The clamp of a bolted copper joint must survive warming and settling. Design the spring that goes under the nut at one end and under a lock plate at the other: two per joint, 4,000 a year.

The bolt is M12 and pulls with 29 to 38 kN. I want at least 0.5 mm of give per spring at full load. The spring stands on a flat steel plate, 73 mm wide between two ribs. A 20 mm square plastic tube with 2 mm corners stands 2.5 mm out of that plate, round the bolt, and must never be touched. The nut is 19 mm across flats. The lock plate is flat and 40 mm wide. The bolt's length leaves 11 mm between the plate and the nut's face. Indoor use, up to 95 °C.

One thick cone with a narrow seat does it: a stack of standard M12 washers would sit on the tube. The rim is 72 mm across, which just fits between the ribs and loads the plate far out from the bolt. The disc is 5 mm thick and coned by 5.5 mm, so it stands 10.5 mm high.

The middle is flat over 28 mm below, and over 19 mm on top, to seat the nut squarely. The tube's corners reach 13.3 mm from the axis, so they stay under the lower flat. Loaded at the bore's edge, 29.5 mm in from the rim, it would give 0.7 mm at 38 kN. The nut bears 9.5 mm from the axis, which shortens that lever to 26.5 mm, so I estimate 0.7 x (26.5 / 29.5)² = 0.56 mm, to be tested. The underside then lies 4.9 mm above the plate, 2.4 mm clear of the tube.

The lock plate is wider than the nut. If the top were flat over 28 mm too, the lock plate would bear on the edge of that flat, 14 mm from the axis. There the lever is 22 mm and the give only 0.39 mm, 0.11 mm short of the need. So the top falls away from the 19 mm seat in a shallow cone, 0.5 mm deep where it runs out at 32 mm across. At 14 mm from the axis it is 0.35 mm deep, and the spring's tilt at 38 kN takes up only 0.1 mm of that. The lock plate therefore bears 9.5 mm from the axis, as the nut does, and the same estimate of 0.56 mm holds at both ends. The steel is 4.65 mm thick at its thinnest.

It is cut from annealed 51CrV4, coned, turned down round the seat, hardened and tempered, then preset at 50 kN so that it takes no set in service. Zinc flake protects it, because acid plating can embrittle hard steel.

The part in CadQuery (millimetres):

```python
"""Disc spring."""

import cadquery as cq

DISC_D, DISC_T = 72, 5
DISC_BORE, DISC_CROWN, DISC_CONE = 13, 28, 5.5  # gives 0.56 at 38 kN, and still clears the tube by 2
DISC_SEAT, DISC_RELIEF = 19, 32  # the top falls away between these, so that the lock plate bears where the nut does

under = [(DISC_BORE / 2, DISC_CONE), (DISC_CROWN / 2, DISC_CONE), (DISC_D / 2, 0)]
relief_end = DISC_CONE * (DISC_D - DISC_RELIEF) / (DISC_D - DISC_CROWN)  # where the relief meets the cone
over = [(DISC_D / 2, 0), (DISC_RELIEF / 2, relief_end), (DISC_SEAT / 2, DISC_CONE), (DISC_BORE / 2, DISC_CONE)]
disc = (
    cq.Workplane("XZ")
    .polyline(under + [(r, z + DISC_T) for r, z in over])
    .close()
    .revolve(360, (0, 0, 0), (0, 1, 0))
)

result = disc
```
